Each drive unit of a climbing robot is built between two upright plates, and its top, front and rear must be closed against rain, dust and knocks. Take the wheel axle as datum, with lengths along the unit's top. The plates are 10 mm thick with their outer faces 58 mm either side of the middle. They run from 306 behind the axle to 138 ahead, and 86 above it, with top corners of 28.5 mm radius. M4 threads in the front and rear edges sit 8 mm above the axle, in the middle of each plate's thickness. A trim strip lies against each plate's outer face, its outline 1.5 mm larger than the plate's. Other guards begin 11 mm below the axle at the rear, with a backing strip, 66 mm wide and in the middle, that rises 5 mm higher inside, and 13 at the front. It comes off for belt service. 100 a year.

This is a lid with no load but knocks, so one bent strip of 1.5 mm 5052 does it, laser-cut, rolled at its two corners and painted. 5052 takes the forming without cracking, and a hundred a year don't justify a press tool.

The strip runs up the front, over the top and down the rear. Its 1.5 mm thickness brings the outside level with the trim's outline. It is 115 mm wide, so each edge stops 0.5 mm short of the plate's outer face and never holds the trim off.

The inside corner radius is 28 mm against the plates' 28.5, so the cover beds on the flats and doesn't ride on the corners. Both legs end 10 mm below the axle, just clear of the guards. At the rear the guard's strip backs the middle 66 mm of the 1 mm gap, but between the plates 15 mm would stay open at each end. At the front no metal backs the gap: a slot 3 mm high and 96 mm wide would stand open between the plates, and on a wall, where the front looks up, rain would run into it. So the bent strip alone closes neither the front nor the rear. After painting, a strip of closed-cell foam, 6 mm thick, 20 wide and 96 long, is stuck inside the front leg. It hangs 8 mm below the edge, so it spans the 3 mm and laps 5 mm behind the guard, which slopes inward and presses up to 2 mm into it. The rear joint gets weatherproof tape, 15 mm wide, stuck along its outside over the cover's full width and renewed each time the cover has been off; foam inside would foul the gearbox's foot. Four 4.5 mm holes take the M4 screws. They are 18 mm up from the edges, and with the tape peeled off and those four out the cover lifts straight off.

The model, in CadQuery:

```python
"""Pod cover."""

import cadquery as cq

COVER_GAP = 0.5  # between a bent cover and its neighbour
CLEAR = {2.5: 2.9, 3: 3.4, 4: 4.5, 5: 5.5, 6: 6.6, 8: 9, 10: 11, 12: 13.5}
POD_REAR, POD_FRONT, POD_TOP, POD_SKIRT, POD_CORNER, POD_SHEET = -306, 138, 86, -10, 28, 1.5
POD_INSIDE, POD_PLATE = 48, 10
POD_OUTSIDE = POD_INSIDE + POD_PLATE

YOKE_Y = POD_INSIDE + POD_PLATE / 2
POD_HALF = POD_OUTSIDE - COVER_GAP
POD_COVER_PLACES = [(side * YOKE_Y, POD_SKIRT + 18) for side in (-1, 1)]


def rounded_block(margin):
    """A block over the pod, larger by the margin at the front, rear and top, with its upper corners rounded."""
    return (
        cq.Workplane("XY", origin=((POD_REAR + POD_FRONT) / 2, 0, POD_SKIRT))
        .box(POD_FRONT - POD_REAR + 2 * margin, 2 * POD_HALF, POD_TOP - POD_SKIRT + margin, centered=(True, True, False))
        .edges("|Y and >Z")
        .fillet(POD_CORNER + margin)
    )


def make_pod_cover():
    # Foam inside the front leg and tape over the rear joint close the gaps to the guards; neither is drawn
    cover = rounded_block(POD_SHEET).cut(rounded_block(0))
    holes = (
        cq.Workplane("YZ")
        .pushPoints(POD_COVER_PLACES)
        .circle(CLEAR[4] / 2)
        .extrude(POD_FRONT - POD_REAR, both=True)
    )
    return cover.cut(holes)


result = make_pod_cover()
```
